Beside the seat of a simulator stands a console for throttle and stop button: a bridge of 3 mm aluminium sheet, 180 mm deep, open at both ends. Inside, it is 457 mm wide and 377 mm high from the floor, with bends of 3 mm inside radius. Alone it sways too much when a trainee pushes its top along that width with 300 N, so it needs a brace within. Leads of 5 mm may cross the floor below. It is a dry cabin, and four braces are needed a year.

Two legs 377 mm high, 180 mm wide and only 3 mm thick give way by about 24 mm under 300 N, even if both their ends are kept from tilting. A diagonal strip would stop that in one direction and buckle in the other. A full plate across the opening works both ways in shear, so 3 mm is ample, and it is the same sheet as the console.

It is laser cut from 5052, 454 mm wide, which leaves 1.5 mm at each leg for fitting and welding. The top edge touches the underside of the console. Both upper corners are cut off by 6 mm, as a square corner would foul the bends' inside radius. The lower edge stays 20 mm above the floor, so leads can pass and the plate never stands on the floor in place of the console's feet. It is coated together with the console once it is welded in.

The part in FreeCAD (millimetres):

```python
"""Side console web, drawn lying flat: y is the height above the floor, and x = 0 is midway between the legs."""

import FreeCAD as App
import Part
from FreeCAD import Vector


def both_sides(half):
    """An outline that is symmetric about y, from its corners at +x."""
    return [*half, *((-x, y) for x, y in reversed(half))]


SHEET = 3
SHEET_R = 3
WEB_GAP = 20
SIDE_CONSOLE = (460, 380, 180)


def outline(corners):
    """A face through corners (x, y)."""
    points = [Vector(x, y, 0) for x, y in corners]
    return Part.Face(Part.makePolygon(points + points[:1]))


def web(size, gap=WEB_GAP):
    """Braces a bridge of sheet against swaying; leads pass under it."""
    half, top = size[0] / 2 - SHEET, size[1] - SHEET
    profile = outline(both_sides([(half, gap), (half, top - 2 * SHEET_R), (half - 2 * SHEET_R, top)]))
    return profile.extrude(Vector(0, 0, SHEET))


result = web(SIDE_CONSOLE)
Part.show(result)
```
